In a camera head, a bronze worm wheel must be carried by a 20 mm shaft, yet slip when someone wrenches the head. Datum: the face of the ball bearing beside it.

- Shaft: 19.98 mm. It has a flat 10 mm long, 9.2 mm from the axis, centred 16 mm from the datum.
- Bearing: its inner ring is 27 mm outside; the outer ring must not be touched.
- Worm wheel: bore 30 H7, pitch diameter 40 mm, 8 mm wide, centred 30 mm from the datum.
- A bought tolerance ring, 6 mm wide, works between a 28 mm seat and the 30 mm bore, and slips at 6 N m.
- A magnet, 4 × 2 mm, passes a Hall switch 6 mm from the datum. It must keep its angle to the shaft when the wheel slips.
- On one shaft a locknut presses on the far end.
- Greased, in damp air; 60 a year.

Everything that must stay true to the shaft goes on one sleeve, and only the wheel may slip on it. The sleeve is 34 mm long and 30 mm in diameter, and runs from the bearing to the wheel's far face, so it also passes on the locknut's force. Its first millimetre is stepped down to 26 mm, which bears on the inner ring alone.

The wheel slides on from the far end against a 33 mm collar. A land of 29.96 mm centres it, and a groove of 28 mm, open at the end, takes the tolerance ring. At 6 N m the teeth see 6 / 0.02 = 300 N, and no more.

An M5 set screw, 16 mm from the bearing, meets the shaft's flat. The magnet sits in a pocket 2.2 mm deep, so it doesn't stand out. Stainless 303 turns easily, resists damp and, being hardly magnetic, doesn't short the magnet's field. Seats and bore are turned; the two cross holes are drilled in a jig.

The model, in CadQuery:

```python
"""Clutch hub. The wheel slips on it at 6 N m, which is 300 N on the teeth and on the worm's bearing; it carries the home magnet, so home stays true."""

import cadquery as cq

LEAD_IN = 0.5
SHAFT_D = 20
SHOULDER_D = 26
FACE, CLUTCH_LENGTH, CLUTCH_D, CLUTCH_SET, CLUTCH_MAGNET = 8, 30, 30, 14, 24
CLUTCH_RING = (28, CLUTCH_D, 6)  # tolerance ring: groove, bore, width


def chamfered_bore(d, start, end):
    return [(d / 2 + LEAD_IN, start), (d / 2, start + LEAD_IN), (d / 2, end - LEAD_IN), (d / 2 + LEAD_IN, end)]


def clutch_hub_profiles():
    """Outside and bore, from the bearing to the wheel; Z = 0 is the middle of the wheel."""
    r, groove, face = CLUTCH_D / 2, CLUTCH_RING[0] / 2, FACE / 2
    ring = face - CLUTCH_RING[2]
    outside = [(SHOULDER_D / 2, -CLUTCH_LENGTH), (SHOULDER_D / 2, 1 - CLUTCH_LENGTH), (r, 1 - CLUTCH_LENGTH), (r, -face - 3), (r + 1.5, -face - 3), (r + 1.5, -face),
               (r - 0.02, -face), (r - 0.02, ring), (groove, ring), (groove, face - LEAD_IN), (groove - LEAD_IN, face)]
    return outside, chamfered_bore(SHAFT_D, -CLUTCH_LENGTH, face)


outside, bore = clutch_hub_profiles()
hub = cq.Workplane("XZ").polyline(outside + bore[::-1]).close().revolve(360, (0, 0), (0, 1))

set_screw = cq.Workplane("YZ", origin=(0, 0, -CLUTCH_SET)).circle(5 / 2).extrude(CLUTCH_D)
magnet = cq.Workplane("YZ", origin=(CLUTCH_D / 2 - 2.2, 0, -CLUTCH_MAGNET)).circle(4.1 / 2).extrude(3)

result = hub.cut(set_screw).cut(magnet)
```
